- Lower half of a gem-shaped stopper for a toy water bottle. It closes the neck, yet must let gas out after the first filling.
- Datum: bottle axis and collar top, heights positive upward.
- Collar: 24.0 mm opening, chamfered to 24.6 at the top. Neck bore: 23.5 mm at -1.5, 23.4 at -8.2.
- Seal: silicone O-ring 20.5 x 1.5, seated at -3.8.
- Vent membrane, 7 x 0.2 mm, on the wet side.
- Upper half: meets this part at +19.7 on a hexagon 38 mm across corners, flats front and rear. Its round spigot is 29.4 mm across and 1.2 deep.
- Pulled out by hand, with up to about 19 N when dry.
- It should be clear and sparkle. One per toy, 200,000 a year.

A solid gem of this size would sink and cool slowly, so I make it a hollow cup in clear PC, closed later by the upper half. Mid-facet, the walls are 1.3 to 1.7 mm. At the hexagon's corners the round core leaves 3 to 4 mm, so these cool last and can still sink. The core must therefore reach into the corners too, flutes and all, from 2 mm above the hexagon's foot up to the joint, and leave walls of 2 mm there. Mid-facet, the recess stays round and still centres the spigot. Twenty-four flutes inside catch the light while the outside stays flat.

The plug is 23.1 mm across and runs free in the bore. Its groove is 21.1 mm at the bottom and 2 mm wide, which squeezes the 1.5 mm ring to about 1.2, a fifth. The hexagon's foot rests on the collar by its corners.

Gas passes the membrane, which sits in a recess 0.3 deep, then a 3 mm hole in the floor. It leaves by a slot 1 mm wide at the rear, cut deeper than the spigot reaches. A 4 mm stem hangs below the floor.

The part is injection moulded and parted at the widest hexagon. The core forms the flutes and hole, and two slides form the groove.

The model, in FreeCAD:

```python
"""Stopper plug. Heights are above the table: the collar's top lies at MOUTH_Z, 88.3."""

import math
import FreeCAD as App
import Part
from FreeCAD import Vector

DRAFT = 1
RIB_DRAFT = 0.6
WET_WALL = 1.5  # the plug's floor
PLAY = 0.2
THROAT_R = 11.7
COLLAR_Z = 82.3
COLLAR_H = 6
MOUTH_Z = COLLAR_Z + COLLAR_H
GEM_FOOT_R = 13.4
GEM_R = 19
GIRDLE_Z = 108
FLUTES, FLUTE_R, FLUTE_DEPTH = 24, (10.2, 14.4), 0.08
SPIGOT_R, SPIGOT_H = 14.7, 1.2
PLUG_R, PLUG_Z = 11.55, 80.5
GROOVE_R = 10.55
GROOVE_Z = 84.5
GROOVE_W = 2
VENT_D, VENT_AT, VENT_SLOT = 3, (4, 5), (1, 2.4)  # lets out the gas
MEMBRANE_D = 7
MEMBRANE_Z = PLUG_Z + 0.3
STEM_D = 4
STEM_Z = 76.5


def sin(a):
    return math.sin(math.radians(a))


def cos(a):
    return math.cos(math.radians(a))


def tan(a):
    return math.tan(math.radians(a))


def polygon(points):
    """A closed wire through the points."""
    return Part.makePolygon(points + points[:1])


def peg(d, root, tip, at=(0, 0), draft=RIB_DRAFT):
    """A round post or core pin, d across at the height of its root, with draft toward its tip."""
    h = abs(tip - root)
    return Part.makeCone(d / 2, d / 2 - h * tan(draft), h, Vector(*at, root), Vector(0, 0, math.copysign(1, tip - root)))


def pad(w, l, root, tip, at=(0, 0), draft=RIB_DRAFT):
    """A rib, block or pocket, w by l at the height of its root, with draft toward its tip."""
    wires = []
    for z, less in ((root, 0), (tip, abs(tip - root) * tan(draft))):
        x, y = w / 2 - less, l / 2 - less
        wires.append(polygon([Vector(at[0] + i * x, at[1] + j * y, z) for i, j in ((-1, -1), (1, -1), (1, 1), (-1, 1))]))
    return Part.makeLoft(wires, True, True)


def vent():
    """A hole in the plug's floor, and a slot under the upper half at the rear."""
    return [peg(VENT_D, PLUG_Z + WET_WALL, MEMBRANE_Z, VENT_AT), pad(VENT_SLOT[0], 6, GIRDLE_Z, GIRDLE_Z - VENT_SLOT[1], (VENT_AT[0], SPIGOT_R - 0.5))]


seat_z = GIRDLE_Z - SPIGOT_H - PLAY

gem = Part.makeLoft(
    [polygon([Vector(r * cos(k * 60), r * sin(k * 60), z) for k in range(6)]) for z, r in ((MOUTH_Z, GEM_FOOT_R), (GIRDLE_Z, GEM_R))],
    True,
    True,
)

# The stem's round end starts level on the axis
tip_x, tip_h = STEM_D / 2 - 0.2, 1.6
tip_r = (tip_x**2 + tip_h**2) / (2 * tip_h)
half = math.atan2(tip_h, tip_x)
outline = Part.makePolygon([Vector(x, 0, z) for x, z in (
    (tip_x, STEM_Z + tip_h),
    (STEM_D / 2, PLUG_Z),
    (PLUG_R - 0.8, PLUG_Z),
    (PLUG_R - 0.1, PLUG_Z + 0.8),
    (PLUG_R, MOUTH_Z),
    (0, MOUTH_Z),
    (0, STEM_Z),
)])
arc = Part.Arc(
    Vector(0, 0, STEM_Z),
    Vector(tip_r * math.sin(half), 0, STEM_Z + tip_r * (1 - math.cos(half))),
    Vector(tip_x, 0, STEM_Z + tip_h),
)
profile = Part.Face(Part.Wire(outline.Edges + [arc.toShape()]))
plug = gem.fuse(profile.revolve(Vector(0, 0, 0), Vector(0, 0, 1), 360)).removeSplitter()

groove_foot = Vector(0, 0, GROOVE_Z - GROOVE_W / 2)
groove = Part.makeCylinder(THROAT_R, GROOVE_W, groove_foot).cut(Part.makeCylinder(GROOVE_R, GROOVE_W, groove_foot))
plug = plug.cut(groove)

flutes = []
for z, r in zip((MOUTH_Z, seat_z), FLUTE_R):
    flutes.append(polygon([Vector(r * (1 - k % 2 * FLUTE_DEPTH) * cos(k * 180 / FLUTES), r * (1 - k % 2 * FLUTE_DEPTH) * sin(k * 180 / FLUTES), z) for k in range(2 * FLUTES)]))
plug = plug.cut(Part.makeLoft(flutes, True, True))

plug = plug.cut(peg(2 * FLUTE_R[0] * (1 - FLUTE_DEPTH) - 0.2, MOUTH_Z, PLUG_Z + WET_WALL, draft=DRAFT))
plug = plug.cut(peg(2 * SPIGOT_R + PLAY, GIRDLE_Z, seat_z, draft=DRAFT))
for tool in [*vent(), peg(MEMBRANE_D + 2 * PLAY, PLUG_Z, MEMBRANE_Z, VENT_AT, 5)]:
    plug = plug.cut(tool)

result = plug.removeSplitter()
Part.show(result)
```
